When our robot backs into its dock, two sprung pins touch each pole. Design the contact for one pole.

Measure from the fixing screw's centre, on the face of its seat. The seat is a 10 mm boss with an M4 thread. The pins arrive square to the seat, 33.5 mm to the left and right. On each side, a plastic rest stands at ±42 mm, 5 mm higher than the seat, with side lips 12.4 mm apart. The robot's rear wall is at least 8 mm in front of the seat, and nothing may touch it.

One pole carries 15 A for up to 1.5 hours, shared by both pins. A ring terminal goes under the same screw. Expect many dockings a day in dusty air. Two poles per robot make 2,000 contacts a year.

One strip serves both pins, so a single screw and terminal feed the pole. It is phosphor bronze, 12 mm wide and 0.8 mm thick: springy enough to lie on its rests, and a fair conductor. Each wing carries 7.5 A through 9.6 mm², or 0.8 A/mm², so it stays cool. Nickel plating keeps the surface clean and hard under the pins.

The middle is flat for screw and terminal. On each side the strip rises by 5 mm at 30° to the level of the rests, then runs straight from about 21 to 55 mm, and lies almost flat once the screw is tight. The pins at 33.5 mm land on this flat, with room for a robot that docks a little off line. Its front face then stands up to 6.1 mm from the seat, at least 1.9 mm short of the wall.

At 12 mm, the strip has 0.2 mm on each side between the lips, which keep it from turning. It is laser cut and bent four times, with 2 mm inside radii.

The two outer bends are 33°, against 30° for the inner ones. With 30° all round, the wings would only just meet their rests and not press on them: an outer bend 1° short would leave a wing 0.4 mm off its rest, free to rattle as the robot drives. With 33°, each wing lies 1.1 mm too low at its rest while free, or 0.7 mm if the bend is 1° short, and presses on it once the screw is tight. The model shows the strip free.

The model, in FreeCAD:

```python
"""Charging contact. A strip screwed down at its middle, with a wing on a rest for each of the dock's two pins."""

import math
import FreeCAD as App
import Part
from FreeCAD import Vector

CLEARANCE = {3: 3.4, 4: 4.5, 5: 5.5, 6: 6.6}  # ISO 273 holes by screw size
LEAF_T, LEAF_W, LEAF_HALF, LEAF_ROOT, LEAF_RISE, LEAF_ANGLE, LEAF_R = 0.8, 12, 55, 12, 5, 30, 2
LEAF_PRELOAD = 3  # each wing is bent so many degrees toward its rest; the strip is drawn free


def slope(degrees):
    return math.tan(math.radians(degrees))


run = LEAF_RISE / slope(LEAF_ANGLE)
half = [(LEAF_ROOT, 0), (LEAF_ROOT + run, LEAF_RISE), (LEAF_HALF, LEAF_RISE - (LEAF_HALF - LEAF_ROOT - run) * slope(LEAF_PRELOAD))]
under = [(-x, z) for x, z in half[::-1]] + half
ways = [0, LEAF_ANGLE, -LEAF_PRELOAD, -LEAF_PRELOAD]  # the strip's slope before and after each corner
top = []
for (x, z), before, after in zip(half, ways, ways[1:]):
    lean, reach = math.radians((before + after) / 2), LEAF_T / math.cos(math.radians((before - after) / 2))
    top.append((x - reach * math.sin(lean), z + reach * math.cos(lean)))
over = [(-x, z) for x, z in top[::-1]] + top

section = [Vector(x, -LEAF_W / 2, z) for x, z in under + over[::-1]]
leaf = Part.Face(Part.makePolygon(section + section[:1])).extrude(Vector(0, LEAF_W, 0))
for z, r in ((0, LEAF_R + LEAF_T), (LEAF_T, LEAF_R), (LEAF_RISE, LEAF_R), (top[1][1], LEAF_R + LEAF_T)):
    # the bends run across the strip, so their edges are centred on y = 0
    bends = [
        e for e in leaf.Edges
        if abs(e.CenterOfMass.y) < 0.001 and abs(e.CenterOfMass.z - z) < 0.001 and abs(e.CenterOfMass.x) < LEAF_HALF - 1
    ]
    leaf = leaf.makeFillet(r, bends)
leaf = leaf.cut(Part.makeCylinder(CLEARANCE[4] / 2, LEAF_T + 2, Vector(0, 0, -1)))

result = leaf
Part.show(result)
```
